- The first segment of a robot finger: a case that joins two motor drives end to end.
- Datum: the outer joint's axis, X, at z = 0. The inner joint's axis lies at z = −38 mm, along Y. The palm is toward −Y.
- Each drive has a skirt 13.77 mm across, which runs from 7.2 to 13.2 mm from its own axis. The end plates behind it are 12.97 mm across, and the boards end 18 mm from each axis.
- Each skirt has a key 6.9 wide and 1.9 long: the outer one toward −Y, the inner one toward +X.
- Flat cables, 4.2 × 0.15 mm, lie on the skirts opposite the keys, come out 9.8 mm from each axis, run along the outside and enter at 18.45 mm.
- The gap between the boards must be open to the air.
- Forks sweep round both joints at 6.9 mm radius. Bent to 120°, the outer one closes round the tube's palm side with an arch of 7.56 mm radius.
- A fingertip press of 12 N acts 49 mm beyond the outer axis.
- Quantity: 900 a year. Indoors, dry.

Two drives with 11.6 mm between their skirts call for a plain tube, open at both ends. It is turned from 303 stainless and then notched.

It runs from z = −7.2 to −30.8, so its ends clear each fork by 0.3 mm. Outside it is 15 mm, which clears the bent outer fork's arch by 0.06 mm. The 13 mm bore leaves a 1 mm wall in the middle; a 13.8 mm counterbore, 6.2 deep at each end, takes the bonded skirts and leaves 0.6 mm, but only 0.3 mm under the cables.

The axes are a quarter turn apart, so the cuts are too. Each end has a 7 × 2 mm key notch and, opposite, a 4.6 × 2.6 mm notch for the cable. From there a flat, 0.3 deep and so 4.2 wide, runs to a 4.6 × 1.2 mm slot. The two slots lie only 1.1 mm apart along the tube, but on different sides, so the wall between them stays whole.

Three 1.4 mm vents and a 3.4 × 2.6 mm window open onto the 2 mm gap between the boards, at z = −19. Fine seam lines, 0.1 mm deep, are turned and engraved outside.

The model, in FreeCAD:

```python
"""Long barrel."""

import math
import FreeCAD as App
import Part
from FreeCAD import Vector

LONG = 38
LEAD, THIN_LEAD, EDGE = 0.3, 0.17, 0.1  # lead-in chamfers; what one of 30 degrees takes from a thin wall; broken edges
OUTSIDE, SKIRT, BORE = 15, 13.8, 13  # barrel, the housing's skirt in it, stator
LONG_STACK = 5.5
NECK = 7.2
LAP = 6  # the skirt round the stator is bonded this far into the barrel: under 2 MPa of shear at the drive's peak torque
RELIEF = 0.2  # the counterbore goes this far past the skirt or plug
STATOR_AT = 7.9
END_TURNS = 1
PLATE_WEB = 1
PLATE_RIM = 1.8
DRIVER_T = 0.8
SENSOR_SOCKET = (3.8, 2.4, 0.9)
NOTCH_W, NOTCH_DEEP = 7, 2
CHANNEL_W, CHANNEL_DEEP, CHANNEL_DIP, SLOT_W = 4.6, 0.3, 2.6, 1.2  # the wide strip dips through a notch in the rim, so that a forced joint stops on metal
SEAM_W, SEAM_DEEP, SEAM = 0.4, 0.1, 4.8  # the barrels' fine stepped lines, as turned and engraved grooves
WINDOW = (3.4, 2.6)
WINDOW_ANGLE = -48
PORT_ANGLES, PORT_D = (5, 125, 245), 1.4  # open vents over the gap between the boards

LENGTH = LONG - NECK
SEAMS = (NECK + SEAM, LONG / 2 - 1, LONG - NECK - SEAM)
SWING_FRAME = App.Placement(Vector(0, 0, -LONG), App.Rotation(Vector(1, -1, 0), 180))  # the frame of the second drive
Z_AXIS = Vector(0, 0, 1)


def turned(profile):
    """A body of revolution about Z, from its (radius, height) corners."""
    points = [Vector(x, 0, z) for x, z in profile]
    face = Part.Face(Part.makePolygon(points + points[:1]))
    return face.revolve(Vector(0, 0, 0), Z_AXIS, 360)


def mirrored(points):
    return [*points, *[(-x, y) for x, y in reversed(points)]]


def motor_end(stack):
    """From the joint's axis to the end of the windings."""
    return STATOR_AT + stack + END_TURNS


def drive_end(stack):
    """From the joint's axis to the back of the driver board."""
    return motor_end(stack) + PLATE_WEB + PLATE_RIM + DRIVER_T


def slot_at(stack):
    """From the joint's axis to the mouth of the sensor's socket, and so to the barrel's slot."""
    return drive_end(stack) + SENSOR_SOCKET[2] / 2


def barrel_outside():
    """(radius, z) corners, downward."""
    r = OUTSIDE / 2
    seams = [p for z in SEAMS for p in ((r, SEAM_W / 2 - z), (r - SEAM_DEEP, SEAM_W / 2 - z), (r - SEAM_DEEP, -SEAM_W / 2 - z), (r, -SEAM_W / 2 - z))]
    return [(r - EDGE, -NECK), (r, -NECK - EDGE), *seams, (r, EDGE - LENGTH), (r - EDGE, -LENGTH)]


def mouth():
    """The counterbore for a skirt or plug, as (radius, depth); a cone leads on into the stator's bore."""
    r = SKIRT / 2
    return [(r + THIN_LEAD, 0), (r, LEAD), (r, LAP + RELIEF), (BORE / 2, LAP + RELIEF + 2 * LEAD)]


def barrel_inside():
    return [(r, -NECK - depth) for r, depth in mouth()] + [(r, depth - LENGTH) for r, depth in mouth()[::-1]]


def flank(x):
    """A notch's side through a barrel's wall, from outside in; its inner edge is broken to clear the cutter's round on what enters."""
    y = math.sqrt((SKIRT / 2) ** 2 - x ** 2)
    return [(x, OUTSIDE), (x, y + 2 * EDGE), (x + 4 * EDGE, y - 5 * EDGE)]


def rim_notches():
    """For the key on the palm side, and for the wide strip behind: outline (x, y) and depth."""
    key = [(x, -y) for x, y in flank(NOTCH_W / 2)]
    return [(mirrored([*key, (key[-1][0], 0)]), NOTCH_DEEP), (mirrored([(CHANNEL_W / 2, OUTSIDE), (CHANNEL_W / 2, 0)]), CHANNEL_DIP)]


def drive_cuts(stack):
    """What a drive needs of its barrel: the rim's notches, and the wide strip's channel and slot."""
    r = OUTSIDE / 2
    cuts = []
    for corners, depth in rim_notches():
        points = [Vector(x, y, -NECK - depth) for x, y in corners]
        cuts.append(Part.Face(Part.makePolygon(points + points[:1])).extrude(Vector(0, 0, 2 * depth)))

    height = slot_at(stack) + SLOT_W / 2
    cuts.append(Part.makeBox(CHANNEL_W, 1, height, Vector(-CHANNEL_W / 2, r - CHANNEL_DEEP, -height)))

    z, end, half = -slot_at(stack), CHANNEL_W / 2, SLOT_W / 2
    a, b = Vector(half - end, r, z - half), Vector(end - half, r, z - half)
    c, d = Vector(end - half, r, z + half), Vector(half - end, r, z + half)
    slot = Part.Wire([
        Part.LineSegment(a, b).toShape(),
        Part.Arc(b, Vector(end, r, z), c).toShape(),
        Part.LineSegment(c, d).toShape(),
        Part.Arc(d, Vector(-end, r, z), a).toShape(),
    ])
    cuts.append(Part.Face(slot).extrude(Vector(0, -(r - BORE / 2 + 1), 0)))
    return cuts[0].multiFuse(cuts[1:]).removeSplitter()


def seam_step(angle, seam, to, width):
    """Three fine lines that leave a seam and come back to it."""
    middle, length = -(seam + to) / 2, abs(to - seam)

    def block(grow):
        w, h = width + 2 * grow, length + 2 * grow
        return Part.makeBox(OUTSIDE, w, h, Vector(0, -w / 2, middle - h / 2))

    lines = block(SEAM_DEEP).cut(block(-SEAM_DEEP)).rotated(Vector(0, 0, 0), Z_AXIS, angle)
    return lines.cut(Part.makeCylinder(OUTSIDE / 2 - SEAM_DEEP, 2 * length, Vector(0, 0, middle - length)))


def sleeve():
    r = OUTSIDE / 2
    part = turned(barrel_outside() + barrel_inside()[::-1])
    drive = drive_cuts(LONG_STACK)
    part = part.cut(drive)
    part = part.cut(drive.transformed(SWING_FRAME.toMatrix()))
    part = part.cut(seam_step(90, SEAMS[-1], SEAMS[-1] - 1.2, 3))

    # Window and ports lie over the gap between the two boards.
    window_z = -(LENGTH + NECK) / 2
    window = Part.makeBox(r + 1, WINDOW[0], WINDOW[1], Vector(0, -WINDOW[0] / 2, window_z - WINDOW[1] / 2))
    window = window.makeFillet(0.6, [e for e in window.Edges if e.BoundBox.XLength > r])
    part = part.cut(window.rotated(Vector(0, 0, 0), Z_AXIS, WINDOW_ANGLE))
    for a in PORT_ANGLES:
        direction = Vector(math.cos(math.radians(a)), math.sin(math.radians(a)), 0)
        part = part.cut(Part.makeCylinder(PORT_D / 2, r + 1, Vector(0, 0, window_z), direction))
    return part.removeSplitter()


result = sleeve()
Part.show(result)
```
